This piece closes the rear of a servo motor and carries its rear bearing and the brake; 20,000 a year.

Take the shaft axis and the front joint face as z = 0, rearward positive; the rear joint face is at 4.5. Both neighbours are 60 mm square with corner channels 11 mm deep. The frame's bore in front is 55 mm, the brake housing's 54 mm. Each bore holds an O-ring, in a groove 0.9 to 2.2 mm from the joint face, which seals on this piece. Inside the frame the stator's resin reaches back to z = -3.5 and leaves a 34.4 mm hole round the axis.

- Bearing: 26 x 8 mm, front at z = -8, 116 N radial. It must float; a wave washer 1.5 mm high presses it forward with 40 N.
- Brake: its magnet, 51.8 mm across, sits on the rear; its 16 mm hub, already on the shaft, must pass through.
- Six M3 screws from behind end here, on a 22.7 mm radius, every 60° from 0°.
- Four M3 tie screws pass at (26.6, 15.6) and every 90°; their heads, 5.6 x 2.4, must lie below the rear face.
- Four M3 cover screws end here at (-26.6, 15.6) and every 90°.

Spigots, a bearing hub, ribs and pockets on one thin plate make this a die casting in A380, with the seats and joint faces turned afterwards.

The hub reaches 8.5 mm forward, so the bearing sits inside the motor and adds no length. Its 26 mm seat runs on to z = 1.5, which leaves 1.5 mm behind the bearing for the wave washer. The floor behind the washer has an 18 mm hole, which passes the brake's hub.

Six ribs, 6 mm wide, stand where the six screws need thread; between them the plate is cored down to a 3 mm web. At the rear one thin ring does two jobs: its outside, 53.95 mm, centres the housing, and its inside, 52 mm, the brake magnet. The spigots at front and rear are 2.5 mm long, which less a 0.3 mm lead-in just covers the O-rings' grooves.

The tie screws' heads lie in notches 2.6 mm deep and open at the edge, with 1.9 mm of metal under them.

The model, in FreeCAD:

```python
"""Rear bracket."""

import math
import FreeCAD as App
import Part
from FreeCAD import Vector

SIDE = 60
LAND = 38  # flat of each side, between two corner channels
CHANNEL_R = 7
EDGE_R = 0.8
EAR_X, EAR_Y = 26.6, 15.6  # screw holes in the ears beside the channels
SPIGOT_D, SPIGOT_H = 54, 2.5  # registers between the body's pieces
SPIGOT_PLAY = 0.05
LEAD_IN = 0.3
STOCK = 0.5  # left on the castings for machining
DRAFT, CORE_DRAFT = 1, 3
M3_CLEAR = 3.4
BRACKET_T = 4.5
CAST_R = 0.6
REAR_BEARING = (10, 26, 8, 15.1)  # 6000
WAVE_H = 1.5
NOTCH_R, NOTCH_DEPTH = 3.1, 2.6
BRACKET_HUB_D, BRACKET_HUB_H, BRACKET_BORE = 32, 8.5, 18
BRACKET_RING_ID, BRACKET_POCKET_ID, BRACKET_POCKET_R, BRACKET_WEB_Z = 51, 34.4, 2, 1.5
BRACKET_RIB_W = 6
STATOR_D = 55
BRAKE_REGISTER = 52
BRAKE_CIRCLE_R = 22.7
BRAKE_SCREW_ANGLE = 0

ORIGIN, AXIS = Vector(0, 0, 0), Vector(0, 0, 1)


def turned(point, degrees):
    c, s = math.cos(math.radians(degrees)), math.sin(math.radians(degrees))
    return point[0] * c - point[1] * s, point[0] * s + point[1] * c


def around(count, start=0):
    return [start + 360 * k / count for k in range(count)]


TIE_HOLES = [turned((EAR_X, EAR_Y), a) for a in around(4)]
COVER_HOLES = [(-x, y) for x, y in TIE_HOLES]  # mirror image of the tie holes


def outline(arcs, z):
    """A closed wire of (centre, radius, start angle, end angle) arcs, joined by lines."""
    def at(centre, radius, angle):
        x, y = turned((radius, 0), angle)
        return Vector(centre[0] + x, centre[1] + y, z)

    edges = []
    for k, (centre, radius, first, last) in enumerate(arcs):
        end = at(centre, radius, last)
        edges.append(Part.Arc(at(centre, radius, first), at(centre, radius, (first + last) / 2), end).toShape())
        following = arcs[(k + 1) % len(arcs)]
        start = at(*following[:3])
        if end.distanceToPoint(start) > 1e-6:
            edges.append(Part.LineSegment(end, start).toShape())
    return Part.Wire(edges)


def body_outline(inset=0, z=0):
    """The body's section: a square with four corner channels."""
    side, land = SIDE / 2 - EDGE_R, LAND / 2 - EDGE_R
    channel = LAND / 2 + CHANNEL_R
    arcs = []
    for a in around(4):
        arcs += [
            (turned((side, land), a), EDGE_R - inset, a, a + 90),
            (turned((channel, channel), a), CHANNEL_R + inset, a + 270, a + 180),
            (turned((land, side), a), EDGE_R - inset, a, a + 90),
        ]
    return outline(arcs, z)


def pocket_outline(inset=0, z=0):
    """The section of the pocket between the first two ribs."""
    r = BRACKET_POCKET_R
    outer, inner = BRACKET_RING_ID / 2, BRACKET_POCKET_ID / 2
    a = math.degrees(math.asin((BRACKET_RIB_W / 2 + r) / (outer - r)))
    b = math.degrees(math.asin((BRACKET_RIB_W / 2 + r) / (inner + r)))
    return outline([
        ((0, 0), outer - inset, a, 60 - a),
        (turned((outer - r, 0), 60 - a), r - inset, 60 - a, 150),
        (turned((inner + r, 0), 60 - b), r - inset, 150, 240 - b),
        ((0, 0), inner + inset, 60 - b, b),
        (turned((inner + r, 0), b), r - inset, 180 + b, 270),
        (turned((outer - r, 0), a), r - inset, 270, 360 + a),
    ], z)


def hole(point, radius):
    return Part.makeCylinder(radius, 4 * BRACKET_HUB_H, Vector(point[0], point[1], -2 * BRACKET_HUB_H))


seat, end = REAR_BEARING[1] / 2, BRACKET_T + SPIGOT_H
front_spigot, rear_spigot = (STATOR_D - SPIGOT_PLAY) / 2, (SPIGOT_D - SPIGOT_PLAY) / 2
draft, core_draft = math.tan(math.radians(DRAFT)), math.tan(math.radians(CORE_DRAFT))

# The draft starts at the casting's face, below the joint face
body = Part.makeLoft([
    body_outline(STOCK * draft, 0),
    body_outline((STOCK + BRACKET_T) * draft, BRACKET_T)], True, True)

# Front spigot and hub
hub_r, hub_h = (BRACKET_HUB_D + STOCK) / 2, BRACKET_HUB_H - SPIGOT_H
front = Part.makeCylinder(front_spigot, SPIGOT_H - LEAD_IN, Vector(0, 0, LEAD_IN - SPIGOT_H))
front = front.multiFuse([
    Part.makeCone(front_spigot - LEAD_IN, front_spigot, LEAD_IN, Vector(0, 0, -SPIGOT_H)),
    Part.makeCone(hub_r - hub_h * core_draft, hub_r, hub_h, Vector(0, 0, -BRACKET_HUB_H)),
]).removeSplitter()
front = front.makeFillet(CAST_R, [
    e for e in front.Edges
    if isinstance(e.Curve, Part.Circle) and abs(e.Curve.Radius - hub_r) < 0.01 and abs(e.CenterOfMass.z + SPIGOT_H) < 0.01])

# Rear spigot and the brake's register
rear = Part.makeCylinder(rear_spigot, SPIGOT_H - LEAD_IN, Vector(0, 0, BRACKET_T))
rear = rear.fuse(Part.makeCone(rear_spigot, rear_spigot - LEAD_IN, LEAD_IN, Vector(0, 0, end - LEAD_IN)))
rear = rear.cut(Part.makeCylinder(BRAKE_REGISTER / 2, 3 * SPIGOT_H, Vector(0, 0, BRACKET_T - SPIGOT_H)))

bracket = body.multiFuse([front, rear]).removeSplitter()

# Six pockets; the ribs between them take the six M3 screws from behind
pocket = Part.makeLoft([
    pocket_outline(0, -SPIGOT_H),
    pocket_outline((SPIGOT_H + BRACKET_WEB_Z) * core_draft, BRACKET_WEB_Z)], True, True)
pocket = pocket.makeFillet(CAST_R, [e for e in pocket.Edges if abs(e.CenterOfMass.z - BRACKET_WEB_Z) < 0.01])
cuts = [pocket.rotated(ORIGIN, AXIS, a) for a in around(6, BRAKE_SCREW_ANGLE)]
bracket = bracket.cut(cuts)

# Bearing seat and shaft hole
bracket = bracket.cut(Part.makeCylinder(seat, BRACKET_HUB_H + WAVE_H, Vector(0, 0, -BRACKET_HUB_H)))
bracket = bracket.cut(Part.makeCone(seat + LEAD_IN, seat, LEAD_IN, Vector(0, 0, -BRACKET_HUB_H)))
bracket = bracket.cut(hole((0, 0), BRACKET_BORE / 2))

# Seats for the heads of the tie screws, open at the edge
notch = Part.makeBox(4 * NOTCH_R, 4 * NOTCH_R, NOTCH_DEPTH, Vector(EAR_X - NOTCH_R, EAR_Y - NOTCH_R, BRACKET_T - NOTCH_DEPTH))
notch = notch.makeFillet(NOTCH_R, [e for e in notch.Edges if abs(e.Length - NOTCH_DEPTH) < 0.01])
cuts = [notch.rotated(ORIGIN, AXIS, a) for a in around(4)]
bracket = bracket.cut(cuts)

holes = [hole(p, M3_CLEAR / 2) for p in TIE_HOLES]
holes += [hole(p, 3 / 2) for p in COVER_HOLES]
holes += [hole(turned((BRAKE_CIRCLE_R, 0), a), 3 / 2) for a in around(6, BRAKE_SCREW_ANGLE)]
bracket = bracket.cut(holes)

result = bracket.removeSplitter()
Part.show(result)
```
